We need the pull link that makes a prosthetic finger's outer segment curl as its knuckle closes. Two work side by side in a finger, and two fingers use this length: 480 a year.

The link runs between two pins 32.9 mm apart, both about 2.5 mm across. It has a gap of 1.1 mm to lie in, between the finger's core and the plates outside it.

Two bush flanges stand in the same gap. Near the first pin, with the finger closed, the straight line between the pins passes 3.5 mm from the centre of a 5 mm flange. Near the second pin, with the finger open, it passes 3.1 mm from the centre of a 4.5 mm flange, on the opposite side of the line.

Worst load: 325 N of pull on each link, when somebody pushes an open finger back with 60 N on its tip. It swings on both pins at every grip, and gets wet.

The gap allows a flat strip, so the link is laser cut from 0.8 mm sheet, which leaves 0.3 mm of side play.

A straight bar 2 mm wide would foul the second flange by 0.13 mm and all but touch the first. The bar therefore bows 0.9 mm off the pin line, to one side near the first pin and to the other near the second, with R20 bends between.

The bow costs strength. At 325 N the bar sees 325 / 1.6 = 203 MPa of tension and 325 × 0.9 / 0.533 = 549 MPa of bending, about 750 MPa together. Annealed stainless would stretch, so the sheet is spring-hard 301, which also stands the wet.

The eyes are 4 mm across with 2.55 mm holes. Their two sides carry 325 / 1.16 = 280 MPa, so the bar stays the weakest section. Small 1 mm fillets blend bar and eyes.

CAD program (FreeCAD, mm):

```python
"""Spring link."""

import math
import FreeCAD as App
import Part
from FreeCAD import Vector

MIDDLE_PIN = 2.5
LINK_T = 0.8
LINK_W = 2
LINK_EYE_R = 2
LINK_HOLE = MIDDLE_PIN + 0.05
LINK_BOW = 0.9
ANCHOR, CRANK = (4.8, 42), (5, -30)  # radius and angle of the link's pins, on the carrier and on the outer segment
OPEN_ANGLE = 8
MIDDLE_ANGLE = 20
INDEX_LENGTH = 33


def polar(radius, angle):
    a = math.radians(angle)
    return Vector(radius * math.cos(a), radius * math.sin(a), 0)


def link_length(length):
    crank = polar(length, OPEN_ANGLE) + polar(CRANK[0], OPEN_ANGLE - MIDDLE_ANGLE + CRANK[1])
    return (crank - polar(*ANCHOR)).Length


def blended(shape, radius, wanted):
    """Rounds those upright edges of a plate that the test picks."""
    edges = [e for e in shape.Edges if e.BoundBox.ZLength > LINK_T / 2 and wanted(e.CenterOfMass)]
    return shape.makeFillet(radius, edges)


def link_outline(span):
    """Two eyes and a bar that bows round both joint bushes. A grip pulls it; pushed, it only slides its second pin along a slot in the plates outside it."""
    path = [(0, LINK_BOW), (span / 4, LINK_BOW), (span * 3 / 4, -LINK_BOW), (span, -LINK_BOW)]
    edges = [[Vector(x, y + side * LINK_W / 2, -LINK_T / 2) for x, y in path] for side in (-1, 1)]
    corners = edges[0] + edges[1][::-1]
    bar = Part.Face(Part.makePolygon(corners + corners[:1])).extrude(Vector(0, 0, LINK_T))
    bar = blended(bar, 20, lambda p: 1 < p.x < span - 1)

    eye = Part.makeCylinder(LINK_EYE_R, LINK_T, Vector(0, 0, -LINK_T / 2))
    # the link looks the same after half a turn about its middle
    far_eye = eye.rotated(Vector(span / 2, 0, 0), Vector(0, 0, 1), 180)
    plate = bar.multiFuse([eye, far_eye]).removeSplitter()
    return blended(plate, 1, lambda p: abs(abs(p.y) - abs(LINK_W / 2 - LINK_BOW)) < 0.01 and min(p.x, span - p.x) < 2.1)


span = link_length(INDEX_LENGTH)

link = link_outline(span)
for x in (0, span):
    link = link.cut(Part.makeCylinder(LINK_HOLE / 2, LINK_T + 2, Vector(x, 0, -LINK_T / 2 - 1)))

result = link
Part.show(result)
```
